Two amber warning lights sit on the front corners of a robotic mower, just below the edge of its hood, and this is the cover of one (3,000 a year). It stands on a flat plastic wall 3 mm thick and about 165 mm long, whose top edge rounds away at a radius of 6 mm from 4 mm above the light's centre line. A hood edge begins 11 mm above that line and overhangs the wall by about 13 mm. Behind it goes a sealed LED strip of 96 × 7 × 2 mm, whose lead leaves through a 4 mm hole in the wall's middle, and 2.9 × 9.5 mm tapping screws can come only from inside the wall, 55 mm either side of that hole. Expect sun, hose water and knocks from branches.

Polycarbonate passes the light, can be moulded in amber and takes knocks that would crack acrylic. Plain polycarbonate yellows and turns brittle in the sun, so the grade must be UV-stabilised. The part is an open-backed shell of 132 × 14 × 11 mm, which stays under the hood's 13 mm overhang. Walls are 1.6 mm, with 2° of draft toward the front and rounded edges. Centred on its screws, the lens would reach 7 mm above their line, stand 3 mm past the flat of the wall and gape there by up to 0.7 mm. So its outline sits 3 mm lower, from 10 mm below the line to 4 mm above it, and the upper edge ends where the flat does. The wall's holes stay where they are.

One moulding serves both corners. Its screws would fit either way up, so it must be mounted with the bosses nearer the top. Turned over, it would reach 10 mm above the line and gape.

Two bosses, 6 mm across with 2.3 mm pilot holes, stand at ±55 mm and reach from the front wall to the body. They merge into the upper wall, which their pilot holes don't reach. The plastic is up to 2.9 mm thick there, so a faint sink mark may show on the upper face, under the hood. After the 3 mm body wall, 6.5 mm of each screw bites into a boss 9.4 mm long. No screw head shows from outside.

The LED strip is glued to the inside of the front wall, with its middle 3 mm below the screws' line. The lead's hole reaches 2 mm above that line and the inside of the upper wall is at 2.4 mm, so the lens covers the hole without blocking it. The strip ends at ±48 mm and the bosses begin at ±52, so it drops in between them. The strip is sealed itself, so the lens needs no gasket against the body.

The model, in build123d:

```python
"""Amber lens, drawn lying on its open back: x runs along the body's wall, y up and z out from it, with the origin at the lead's hole."""

from math import cos, radians, sin, tan
from build123d import *

LEFT, RIGHT = SIDES = (-1, 1)
UP = (0, 0, 1)
CUT = Mode.SUBTRACT
DRAFT = 1.5
EDGE_R = 6
AMBER_L = 132
AMBER_H = 14
AMBER_TOP = 4  # above the screws' line, where the flat of the body's wall ends
AMBER_D = 11


def outline(points, on=Plane.XY, r=0):
    """A closed polygon on a plane. Its corners are rounded by r, or by a point's third value."""
    if sum(p[0] * q[1] - p[1] * q[0] for p, q in zip(points, points[1:] + points[:1])) < 0:
        points = points[::-1]
    with BuildSketch() as sketch:
        with BuildLine():
            Polyline(*[p[:2] for p in points], close=True)
        make_face()
        for radius in {p[2] if len(p) > 2 else r for p in points} - {0}:
            corners = [Vector(p[:2]) for p in points if (p[2] if len(p) > 2 else r) == radius]
            fillet([v for v in sketch.vertices() if any((Vector(v) - c).length < 1e-6 for c in corners)], radius)
    return on * sketch.face()


def oblong(x0, x1, y0, y1):
    return [(x0, y0), (x1, y0), (x1, y1), (x0, y1)]


def turned(profile, r=0):
    """A profile of radius and height, revolved about z."""
    with BuildPart() as part:
        revolve(outline(profile, Plane.XZ, r), Axis.Z)
    return part.part


def peg(d, tip, root, bore=0, draft=0.55):
    """A moulded post or core pin, d across at its tip and wider toward its root."""
    lean = abs(root - tip) * tan(radians(draft))
    return turned([(bore / 2, tip), (d / 2, tip), (d / 2 + lean, root), (max(bore / 2 - lean, 0), root)])


def boss(size, tip, root):
    return peg(size[0], tip, root, size[1])


def walls(plan, z, lean=DRAFT):
    """The planes that stand on a convex outline at height z and lean inward."""
    middle = sum((Vector(p[:2]) for p in plan), Vector()) / len(plan)
    return [wall(p, q, z, lean, middle) for p, q in zip(plan, plan[1:] + plan[:1])]


def wall(p, q, z, lean=DRAFT, inside=(0, 0)):
    """A plane through the line p to q at height z, leaning toward the inside; its x runs from p to q."""
    way = (Vector(q[:2]) - Vector(p[:2])).normalized()
    out = way.cross(Vector(UP))
    out *= 1 if out.dot(Vector(p[:2]) - Vector(inside)) > 0 else -1
    return Plane((*p[:2], z), way, out * cos(radians(lean)) + Vector(UP) * sin(radians(lean)))


def level(z):
    return Plane.XY.offset(z)


def faceted(planes, inset=0, r=EDGE_R, floor=100):
    """The block behind all planes with its edges rounded by r; with an inset, the room inside a wall of that thickness."""
    block = Solid.make_box(2000, 2000, 1000, Plane((-1000, -1000, floor)))
    for plane in planes:
        block = block.split(plane.offset(-r), Keep.BOTTOM)
    return block.offset_3d(None, r - inset, kind=Kind.ARC)


AMBER_SCREWS = [(s * 55, 0) for s in SIDES]

def form(inset):
    return faceted([*walls(oblong(-AMBER_L / 2, AMBER_L / 2, AMBER_TOP - AMBER_H, AMBER_TOP), 0, 2), level(AMBER_D)], inset, 2.5, -10)

with BuildPart() as part:
    add(form(0))
    split(bisect_by=Plane.XY)
    add(form(1.6), mode=CUT)
    with Locations(*AMBER_SCREWS):
        add(boss((6, 2.3), 0, AMBER_D - 1.6))

result = part.part
```
